Could you draw the lower end bell of our gripper's stepper motor? It centres the rotor in the stator, where the air gap is only 0.1 mm, and takes the grip's thrust. Datum: the face that stands on the mounting plate, z up.

The plate has a recess 22 mm wide and 2 deep, and its floor supports the bearing from below. The bearing is a flanged 8 × 16 × 5, with its flange, 18 × 1.1, at the bottom, at z = −2. The grip's 65 N and 30 N on a jaw can push it up together. The stator is 42 mm square, 50 across its cut corners, with a 26 mm bore. Its coil ends hang 3.8 mm below it, between 28 and 37.2 mm diameter. Its underside may be up to 7 mm above the datum, and the rotor starts at z = 7.5. Four M3 screws on a 31 mm square run through everything. 9.4 W of heat leaves this way. 1,500 a year.

With 0.1 mm between rotor and stator, the bearing seat and the spigot that enters the stator must share one axis, so both are cut in one holding. The bell is milled from 6061-T6, which also leads the heat to the plate.

It is 5.5 mm high. A ring-shaped pocket 38 mm wide and 4.2 deep clears the coil ends and leaves a 1.3 mm floor. The spigot inside it rises 1.5 mm into the stator with 0.02 mm of play on diameter, and stops 0.5 mm below the rotor.

The bearing's seat is 16.02 mm, for a bonded fit. Below it, an 18.4 mm step takes the flange, and 95 N on that ring is less than 3 MPa. The pilot is 1.9 mm long in a 2 mm recess. The flange therefore stands 0.1 mm proud of it, and the recess floor bears on the bearing, not on the pilot.

CAD program (FreeCAD, mm):

```python
"""Lower bell."""

import math
import FreeCAD as App
import Part
from FreeCAD import Vector

LEAD_IN = 0.3                                   # chamfer on bores, spigots and shaft ends
PLAY = 0.04                                     # running and locating fits, taken off the shaft
BOND = 0.02                                     # play of a bonded seat
CLEARANCE = {2: 2.4, 2.5: 2.9, 3: 3.4, 4: 4.5}
RING_PROUD = 0.1
MOTOR_W = 42
MOTOR_DIAGONAL = 50
MOTOR_HOLES = 31
MOTOR_PILOT = 22
MOTOR_PILOT_H = 2
MAIN_BEARING = (8, 16, 5, 10.6)                 # 688: bore, outside, width, inner ring
BEARING_FLANGE, FLANGE_ROOM_D = (18, 1.1), 18.4     # F688, the lower one
LOWER_BELL_H = 5.5
BELL_SPIGOT = 1.5
SPIGOT_PLAY = 0.02
COIL_ROOM_D = 38
COIL_ROOM_H = 4.2
STATOR_BORE = 26
MOTOR_POINTS = [(x * MOTOR_HOLES / 2, y * MOTOR_HOLES / 2) for x in (1, -1) for y in (1, -1)]
UP, DOWN = Vector(0, 0, 1), Vector(0, 0, -1)


def both_sides(half):
    """The corners on the +y side, followed by their mirror images."""
    return half + [(x, -y) for x, y in reversed(half)]


def motor_corners():
    side, bevel = MOTOR_W / 2, MOTOR_DIAGONAL / 2 * math.sqrt(2)
    return [(side, bevel - side), (bevel - side, side), (side - bevel, side), (-side, bevel - side)]


def motor_block(height, r=2):
    points = [Vector(x, y, 0) for x, y in both_sides(motor_corners())]
    block = Part.Face(Part.makePolygon(points + points[:1])).extrude(UP * height)
    return block.makeFillet(r, [e for e in block.Edges if e.BoundBox.ZLength > height / 2])


def spigot(z, d, height, direction, lead_in=LEAD_IN):
    base = Vector(0, 0, z)
    shank = Part.makeCylinder(d / 2, height - lead_in, base, direction)
    tip = Part.makeCone(d / 2, d / 2 - lead_in, lead_in, base + direction * (height - lead_in), direction)
    return shank.fuse(tip)


def coil_room(body, z):
    """The ring that the coil ends stand in, and the spigot that centres the bell in the stator's bore."""
    body = body.cut(Part.makeCylinder(COIL_ROOM_D / 2, COIL_ROOM_H, Vector(0, 0, z), DOWN))
    return body.fuse(spigot(z - COIL_ROOM_H, STATOR_BORE - SPIGOT_PLAY, COIL_ROOM_H + BELL_SPIGOT, UP))


foot = -MOTOR_PILOT_H
bell = coil_room(motor_block(LOWER_BELL_H), LOWER_BELL_H)
bell = bell.fuse(spigot(0, MOTOR_PILOT - PLAY, MOTOR_PILOT_H - RING_PROUD, DOWN))   # ends short of the bearing, whose flange the plate backs
bell = bell.removeSplitter()

bell = bell.cut(Part.makeCylinder(FLANGE_ROOM_D / 2, BEARING_FLANGE[1], Vector(0, 0, foot), UP))
seat = Vector(0, 0, foot + BEARING_FLANGE[1])
seat_r = (MAIN_BEARING[1] + BOND) / 2
bell = bell.cut(Part.makeCylinder(seat_r, 2 * LOWER_BELL_H, seat, UP))
bell = bell.cut(Part.makeCone(seat_r + LEAD_IN, seat_r, LEAD_IN, seat, UP))
for x, y in MOTOR_POINTS:
    bell = bell.cut(Part.makeCylinder(CLEARANCE[3] / 2, LOWER_BELL_H, Vector(x, y, 0), UP))

result = bell.removeSplitter()
Part.show(result)
```
